Between block and head of a side-valve six, gas at 40 bar and water must be kept apart. From the joint's front edge (x) and the cylinders' line (y, towards the valves), the joint is 596 long and runs from y = -66 to 114. The 84 mm bores stand at x = 55.5 and every 97. Over each, the head's pocket is the outline drawn round a 30 mm radius at y = 6 and two of 22 mm at y = 70, 22 either side. M10 bolts stand at y = -54 and 102 by each cylinder, and at y = -32, 32 and 102 at x = 10, 104, 201, 298, 395, 492 and 586. At x = 395 a 10 mm drive shaft at y = 41.7 replaces the bolt at y = 32. Water crosses at those five inner x, y = -52, and at y = 102, x = 174.5, 227.5, 368.5, 421.5 and 562.5. The 32 bolts pull 25 kN each; 100,000 a year.

Soft copper stands the heat and can be blanked in one stroke, so I use plain strip 1.5 mm thick. Each window joins the bore and the head's pocket in one opening. It is 1 mm larger in radius than the bore, so that no copper edge hangs over the piston.

Bolt holes are 11 mm, the drive shaft's hole 12 mm, and the water holes 12 mm on the plain side and 10 mm by the valves. What remains is about 41,800 mm², so the bolts press it with 800,000 / 41,800 = 19 MPa on average, nearly five times the gas pressure. That holds a joint once it has bedded, but flat soft copper needs about 90 MPa to bed into milled iron. Bare, the gasket can leak gas and water along the tool marks, so I have both faces coated with heat-proof head gasket compound, about 0.05 mm thick, after blanking and before it is fitted. The compound fills the marks, so the copper need not bed into them.

Neighbouring windows are 9 mm apart at the valves. The tightest places are the end bolts at y = 32, with 3.5 mm of copper to the window, and the drive shaft's hole, with 3.9 mm; those lands need watching in the engine tests.

CAD program (CadQuery, mm):

```python
"""Head gasket."""

from math import acos, atan2, cos, hypot, pi, sin
import cadquery as cq

BORE = 84
SPACING = 97
LENGTH = 596
LEFT = -66
RIGHT = 114
CYLINDERS = [LENGTH / 2 + SPACING * (i - 2.5) for i in range(6)]
GAPS = [x + SPACING / 2 for x in CYLINDERS[:-1]]
MAINS = [CYLINDERS[0] - SPACING / 2, GAPS[1], GAPS[3], CYLINDERS[-1] + SPACING / 2]
CAM_Y = 70
VALVES = [(x + 22 * side, "intake" if side * (-1) ** i > 0 else "exhaust", i) for i, x in enumerate(CYLINDERS) for side in (-1, 1)]
SKEW_MODULE = 1.25
SKEW_TEETH = 16
SKEW_R = SKEW_MODULE * SKEW_TEETH / cos(pi / 4) / 2
DRIVE_X = MAINS[2]
DRIVE_Y = CAM_Y - 2 * SKEW_R
GASKET = 1.5  # the copper alone; each face also gets about 0.05 of head gasket compound before fitting
STATIONS = [10, *GAPS, LENGTH - 10]
HEAD_BOLTS = ([(x, -54) for x in CYLINDERS] + [(x, y) for x in STATIONS for y in (-32, 32) if x != DRIVE_X or y < 0]
              + [(x, 102) for x in STATIONS + CYLINDERS])
WATER_HOLES = [(x, -52) for x in GAPS]
SEAT_WATER = [(x, 102) for x, kind, i in VALVES if kind == "exhaust" and i]  # the first exhaust seat lies next to the block's water inlet, and needs no hole


def deck_plan():
    return (
        cq.Workplane("XY")
        .box(LENGTH, RIGHT - LEFT, GASKET, centered=False)
        .translate((0, LEFT, 0))
        .edges("|Z")
        .fillet(10)
    )


def chamber():
    """A string round a circle of radius 30 at (0, 6) and two of radius 22 at (+-22, CAM_Y)."""
    t = atan2(CAM_Y - 6, 22) - acos((30 - 22) / hypot(22, CAM_Y - 6))
    u0, v0 = 30 * cos(t), 6 + 30 * sin(t)
    u1, v1 = 22 + 22 * cos(t), CAM_Y + 22 * sin(t)
    return (
        cq.Workplane("XY")
        .moveTo(u0, v0)
        .lineTo(u1, v1)
        .threePointArc((44, CAM_Y), (22, CAM_Y + 22))
        .lineTo(-22, CAM_Y + 22)
        .threePointArc((-44, CAM_Y), (-u1, v1))
        .lineTo(-u0, v0)
        .threePointArc((0, 6 - 30), (u0, v0))
        .close()
        .extrude(GASKET)
    )


result = (
    deck_plan()
    .pushPoints(HEAD_BOLTS).circle(11 / 2).cutBlind(GASKET)
    .pushPoints(WATER_HOLES + [(DRIVE_X, DRIVE_Y)]).circle(12 / 2).cutBlind(GASKET)
    .pushPoints(SEAT_WATER).circle(10 / 2).cutBlind(GASKET)
)

window = cq.Workplane("XY").circle(BORE / 2 + 1).extrude(GASKET).union(chamber())
for x in CYLINDERS:
    result = result.cut(window.translate((x, 0, 0)))
```
